Four pins carry a 43 kg mowing deck, and at each of them a bracket must join the pin to the deck's 3 mm steel roof: 3,200 brackets a year. From the pin's centre, the roof's upper face lies 80.6 mm below, with a slot of 50.2 x 6.4 mm that starts under the pin and runs away to one side; the pin turns in a flanged bush of 18 mm outside diameter with a 5 mm long seat and a 24 mm flange. A swinging crank passes 8 mm outboard of the slot's centre line, and the bush's flange takes 3 mm of that. The worst pin carries 115 N downward, or 160 N sideways when the mower works across a 45-degree bank, in wet grass.

The downward load is small; the sideways one matters, because it tries to fold the thin roof. 160 N at 80.6 mm makes 12.9 N m. A foot only as long as the slot would put about 170 MPa into the 3 mm sheet beside it. I spread the foot to 123 mm, which brings that to 70 MPa.

The plate is 6 mm S235, laser cut. It fills the slot and gives the bush's 5 mm seat full support. A 50 mm tab drops 3 mm through the roof, so the slot places the bracket and the tab can be welded flush below.

The head is a 34 mm disc, 8 mm of steel round the bush. Its 18 mm hole is reamed to size after welding, in line with the other pins' seats, as the weld would pull a finished hole out of true.

CAD program (FreeCAD, mm):

```python
"""Deck hanger."""

from math import cos, radians, sin

import FreeCAD as App
import Part
from FreeCAD import Vector

PLATE_T = 3
CRANK_T = 6
PIVOT_Z = 310
DECK_ARM, DECK_ANGLE = 175, 188
BUSH_OD = 18
HANGER_TAB = 50  # stands in a slot of the deck top, which sets the pitch of the pins
DECK_Z = 205


def polar(r, angle, x=0, y=0):
    return x + r * cos(radians(angle)), y + r * sin(radians(angle))


DECK_PIN = polar(DECK_ARM, DECK_ANGLE)
HANGER_H = PIVOT_Z + DECK_PIN[1] - DECK_Z


def make_plate(thickness, *corners):
    """A plate, centred on z = 0, with corners (x, y) or (x, y, radius)."""
    points = [Vector(c[0], c[1], -thickness / 2) for c in corners]
    face = Part.Face(Part.makePolygon(points + points[:1]))
    plate = face.extrude(Vector(0, 0, thickness))
    for x, y, r in (c for c in corners if len(c) > 2):
        edges = [e for e in plate.Edges if e.CenterOfMass.distanceToPoint(Vector(x, y, 0)) < 0.001]
        plate = plate.makeFillet(r, edges)
    return plate


def make_deck_hanger():
    base = Vector(0, 0, -CRANK_T / 2)
    boss = Part.makeCylinder(17, CRANK_T, base)
    plate = make_plate(
        CRANK_T,
        (-17, 0),
        (-28, -HANGER_H),
        (95, -HANGER_H),
        (95, 12 - HANGER_H, 4),
        (24, 24 - HANGER_H, 20),
        (17, 0),
    )
    tab = Part.makeBox(HANGER_TAB, 2 * PLATE_T, CRANK_T, Vector(0, -HANGER_H - PLATE_T, -CRANK_T / 2))
    hanger = plate.multiFuse([boss, tab]).removeSplitter()
    return hanger.cut(Part.makeCylinder(BUSH_OD / 2, CRANK_T, base))


result = make_deck_hanger()
Part.show(result)
```
